Base plate of a bag gripper, hung under a robot. Datum: its centre. "Paired" means repeated at (−x, −y).

From above:
- hanger, M8 at x ±112, y −55, 0, 55
- cylinder cheeks, M6 at x −96.5 and 6.5, y −137 and −101, paired
- valve block, M6 at (−146, ±65)
- junction box, M6 at (36, −205) and (76, −205)

From below:
- four bearing blocks, M8 at x ±157, y ±106 and ±154
- press bracket, M8 at (34, ±23)

Passing through:
- press cylinder, 48 × 112 mm, central
- lever and its 32 mm wide clevis at x −45, y 60 to 180, paired

Two cables need tying down, near (120, −172) and (142, 0).

Each jaw cylinder pushes 1,870 N, 56 mm above the plate, against the bearing blocks below. The bag weighs 50 kg. Hands come near the edges. Every kilogram is lost payload. We make 400 a year.

Nearly everything on the gripper bolts to this plate, so it is one flat piece: 6061-T6, 12 mm thick, laser-cut to 338 × 430 mm. That just takes in the outermost screws. It weighs about 4 kg.

The cylinder's push bends the plate by 1,870 N × 62 mm = 116 N·m. If only 100 mm of width carried it, the stress would be 48 MPa, far under the alloy's yield.

The middle window is 50 × 114 mm, 1 mm clear of the press cylinder all round. Two slots, 36 mm wide, give each clevis 2 mm a side and leave the lever at least 7 mm at the ends of its swing.

All screws pass through plain holes, 9 mm for M8 and 6.6 mm for M6, so the threads sit in the thicker neighbours. They are drilled in a jig, being smaller than the plate is thick. Two pairs of 6.6 mm holes, 14 mm apart, take cable ties. The cut outline is deburred on both sides for the hands.

The part in CadQuery (millimetres):

```python
"""Gripper deck."""

import cadquery as cq

CLEARANCE = {3: 3.4, 4: 4.5, 5: 5.5, 6: 6.6, 8: 9, 10: 11, 12: 13.5, 16: 17.5, 20: 22}  # ISO 273
NECK_X = 112
NECK_SCREWS = (-55, 0, 55)
DECK_SIZE = (338, 430)
DECK_T = 12
SHAFT_AT = (130, -172)
SHAFT_SHOULDER = 145
BLOCK_T = 24
BLOCK_SCREWS = 48
LEVER_X = -45
CYLINDER_AT = (-119, -56)
CYLINDER_FLANGE = (24, 90)
CLEVIS_W = 32
CHEEK_T = 12
CHEEK_SCREWS = 36
PRESS_BODY = (48, 112)
PRESS_BRACKET = (20, 100, 90)
PRESS_BRACKET_SCREWS = 46
VALVE_AT = -146
VALVE_SCREWS = 130
VALVE_TIE, SWITCH_TIE, TIE_HOLES = (120, -172), (142, 0), 14  # a cable tie goes through each pair of holes
JUNCTION_AT = (56, -218)
JUNCTION_SCREWS = (40, 13)


def grid(xs, ys):
    return [(x, y) for x in xs for y in ys]


def both(v):
    return (-v, v)


def about(at, spots):
    return [(at[0] + x, at[1] + y) for x, y in spots]


def four(pitches):
    return grid(both(pitches[0] / 2), both(pitches[1] / 2))


NECK_SPOTS = grid(both(NECK_X), NECK_SCREWS)
CHEEK_XS = [LEVER_X + s * ((CYLINDER_FLANGE[1] + CHEEK_T) / 2 + 0.5) for s in both(1)]


def and_opposite(spots):
    return spots + [(-x, -y) for x, y in spots]


BLOCK_X = SHAFT_SHOULDER + BLOCK_T / 2
BLOCK_SPOTS = and_opposite(about((0, SHAFT_AT[0]), four((2 * BLOCK_X, BLOCK_SCREWS))))
CHEEK_SPOTS = and_opposite(about((0, CYLINDER_AT[0]), grid(CHEEK_XS, both(CHEEK_SCREWS / 2))))
VALVE_SPOTS = grid([VALVE_AT], both(VALVE_SCREWS / 2))
JUNCTION_FEET = grid(both(JUNCTION_SCREWS[0] / 2), [JUNCTION_SCREWS[1]])
PRESS_BRACKET_SPOTS = grid([(PRESS_BODY[0] + PRESS_BRACKET[0]) / 2], both(PRESS_BRACKET_SCREWS / 2))
TIE_SPOTS = (about(VALVE_TIE, grid([0], both(TIE_HOLES / 2)))
             + about(SWITCH_TIE, grid(both(TIE_HOLES / 2), [0])))

LEVER_SLOT_W = CLEVIS_W + 4
LEVER_SLOT_ENDS = (SHAFT_AT[0] - 60, SHAFT_AT[0] + 45)
LEVER_SLOT_L = LEVER_SLOT_ENDS[1] - LEVER_SLOT_ENDS[0] + LEVER_SLOT_W

press_window = cq.Sketch().rect(*[size + 2 for size in PRESS_BODY]).vertices().fillet(3)

result = (
    cq.Workplane("XY")
    .box(*DECK_SIZE, DECK_T, centered=(True, True, False))
    .edges("|Z")
    .fillet(12)
    .faces(">Z")
    .workplane(origin=(0, 0, DECK_T))
    .placeSketch(press_window)
    .cutBlind(-DECK_T)
    .pushPoints(and_opposite([(LEVER_X, sum(LEVER_SLOT_ENDS) / 2)]))
    .slot2D(LEVER_SLOT_L, LEVER_SLOT_W, 90)
    .cutBlind(-DECK_T)
    .pushPoints(NECK_SPOTS + BLOCK_SPOTS + PRESS_BRACKET_SPOTS)
    .hole(CLEARANCE[8])
    .pushPoints(CHEEK_SPOTS + VALVE_SPOTS + about(JUNCTION_AT, JUNCTION_FEET) + TIE_SPOTS)
    .hole(CLEARANCE[6])
)
```
